The pinion brings a brushless motor's torque, 0.55 N m at peak, into a 10:1 planetary stage in a robot gripper. It is held in the shaft's end by a 3 mm reamed hole, 5.1 deep, and drives three steel planets on a 9 mm radius, each with 48 teeth of module 0.3 and a profile shift of -0.4, which lie from 0.7 to 4.7 beyond the shaft's end; an 8 mm hole in the planet carrier surrounds the tip. The stage is greased, reverses at every grip, and is put together by sliding the pinion endwise between planets already in place; 300 a year.

Each of the three meshes carries 0.55 / (3 × 0.0018) = 102 N on very small teeth, so the pinion is 42CrMo4, hobbed and then hardened to 52 HRC.

The 9 mm radius leaves 12 teeth, which would be undercut at 20° without a profile shift of about 0.3. The shift of +0.4 prevents that and matches the planets.

The toothed part is 5.2 long. Its end passes the planets by 0.5, so the 0.4 chamfer that finds the mesh takes no tooth width from them.

A shank 4.8 long is ground to 3.024 and pressed in. Over 4.5 mm of contact, and with a friction of 0.12, it needs about 72 MPa of pressure to pass the torque. A key or flat would weaken a 3 mm shank. The tooth roots are 3.09 across, just outside the shank, so the hob can run out over it.

CAD program (build123d, mm):

```python
"""Sun pinion."""

from math import acos, cos, degrees, hypot, pi, radians, sin, tan
from build123d import *

MODULE = 0.3
SUN_TEETH = 12
SHIFT = 0.4
TOOTH_LEAD = 0.4  # chamfer on the ends of the teeth, by which they find their mesh
SUN_W, SUN_SHANK_D, SUN_SHANK_L, SUN_TIGHT = 5.2, 3, 4.8, 0.024  # the shank ends in the shaft's collar, above the bearing seat


def polar(r, angle):
    return r * cos(radians(angle)), r * sin(radians(angle))


SUN_D = MODULE * (SUN_TEETH + 2 + 2 * SHIFT)
SUN_FIT = SUN_SHANK_D + SUN_TIGHT
SUN = [(0, -SUN_SHANK_L), (SUN_FIT / 2, -SUN_SHANK_L, 0.3), (SUN_FIT / 2, 0), (SUN_D / 2, 0), (SUN_D / 2, SUN_W, TOOTH_LEAD), (0, SUN_W)]


def broken(points):
    """The corners of a half section, with its chamfers."""
    corners = []
    for before, (r, z, *size), after in zip(points[-1:] + points, points, points[1:] + points[:1]):
        for other in (before, after) if size else ():
            step = size[0] / hypot(other[0] - r, other[1] - z)
            corners.append((r + (other[0] - r) * step, z + (other[1] - z) * step))
        if not size:
            corners.append((r, z))
    return corners


def half_section(points):
    with BuildSketch(Plane.XZ) as section:
        Polygon(*broken(points), align=None)
    return section.sketch


def gear_outline(teeth, shift, root_r, tip_r, thicker=0.0):
    """Involute teeth of 20 degrees, the first on +x."""
    pitch_r, pressure = MODULE * teeth / 2, radians(20)
    base_r = pitch_r * cos(pressure)

    def half(r):
        roll = acos(min(base_r / r, 1))
        thickness = MODULE * (pi / 2 + 2 * shift * tan(pressure)) + thicker
        return degrees(thickness / (2 * pitch_r) + tan(pressure) - pressure - tan(roll) + roll)

    flank = [(r, half(r)) for r in (root_r, (root_r + tip_r) / 2, tip_r)]
    with BuildLine() as tooth:
        rising = ThreePointArc(*[polar(r, -a) for r, a in flank])
        falling = ThreePointArc(*[polar(r, a) for r, a in flank[::-1]])
        Line(rising @ 1, falling @ 0)
        Line(falling @ 1, polar(root_r, 360 / teeth - half(root_r)))
    return Face(Wire([edge.rotate(Axis.Z, 360 * k / teeth) for k in range(teeth) for edge in tooth.edges()]))


def tooth_gaps(teeth, shift, tip_d, backlash=0.0):
    """What the hob takes from a blank."""
    with BuildSketch() as gaps:
        Circle(tip_d / 2 + MODULE)
        add(gear_outline(teeth, shift, tip_d / 2 - 2.25 * MODULE, tip_d / 2 + 0.01, -backlash), mode=Mode.SUBTRACT)
    return gaps.sketch


with BuildPart() as sun:
    revolve(half_section(SUN), Axis.Z)
    extrude(tooth_gaps(SUN_TEETH, SHIFT, SUN_D), SUN_W, dir=(0, 0, 1), mode=Mode.SUBTRACT)

result = sun.part
```
